The left wall of a digging bucket, which also carries the bucket on its arm. Datum is the heel, where floor and back meet at 110.5 degrees.

The floor sheet runs 290 mm forward from it and the back sheet 305 mm up. The wall closes their left edges. To steer soil into the skip, it must turn inward by 22 degrees from 225 mm up the back. A box mount sits on its outer face, 74 to 199 mm up the back and 16 to 67 mm in front of it; the arm bolts on 70 mm further out. The outer face's position is fixed by that mount, so any thickness grows inward.

When the tracks slip in a heap, 3.85 kN pushes back along the floor on this side. The bucket should hold 80 kg of wet soil, about 47 litres at 590 mm wide. 400 a year.

This wall is a structural arm as much as a wall. The push enters low at the cutting edge and leaves through a mount 70 mm to one side, so 3.85 kN × 70 mm = 270 Nm tries to twist the plate at the mount's corners. That calls for 4.76 mm S355. I estimate about 320 MPa at the worst corner, under the 355 MPa yield but still to be tested.

One 22 degree fold makes the inward turn, with a 9 mm inside radius, nearly two thicknesses. The fold begins over 20 mm beyond the mount, so its weld stays off the bend.

The free edge stands 276 mm off the back near the mouth and drops to 168 mm at the fold. That encloses about 0.077 m², or 45 litres, and wet soil heaps up the rest. The upper corner of the turned-in part is cut off by 62 mm. The blank is laser cut, folded, welded to the shell and powder coated.

CAD program (CadQuery, mm):

```python
"""Left bucket side. The origin is the heel, on the outer face; up the back is -Y, forward from the back is +Z, into the bucket is +X."""

import cadquery as cq
from math import cos, radians, sin, tan


def polar(start, length, angle):
    return start[0] + length * cos(radians(angle)), start[1] + length * sin(radians(angle))


BUCKET_BACK = 305
BUCKET_FLOOR = 290
BUCKET_ANGLE = 69.5
CREASE = 225
FLARE = 22
BUCKET_SIDE_T, CREASE_R = 4.76, 9

lip, top, t = polar((0, 0), BUCKET_FLOOR, BUCKET_ANGLE), 168, BUCKET_SIDE_T
end = (t + (BUCKET_BACK - CREASE) * tan(radians(FLARE)), -BUCKET_BACK)

# The section of the folded sheet, inner and outer corner of the crease
inner = (t, -CREASE)
outer = (0, -CREASE - t * tan(radians(FLARE / 2)))
sheet = (
    cq.Workplane("XY")
    .polyline([(t, 120), inner, end, polar(end, t, 180 + FLARE), outer, (0, 120)])
    .close()
    .extrude(300, both=True)
    .edges(cq.selectors.NearestToPointSelector((*inner, 0)))
    .fillet(CREASE_R)
    .edges(cq.selectors.NearestToPointSelector((*outer, 0)))
    .fillet(CREASE_R + t)
)

# The outline seen from the side
outline = (
    cq.Workplane("YZ")
    .polyline([(0, 0), lip, (-64, 276), (-198, 183), (5 - CREASE, top), (-320, top), (-320, 0)])
    .close()
    .extrude(50, both=True)
    .edges(cq.selectors.NearestToPointSelector((0, 0, 0)))
    .fillet(7)
)

result = sheet.intersect(outline).faces("<Y").edges(">Z").chamfer(62)
```
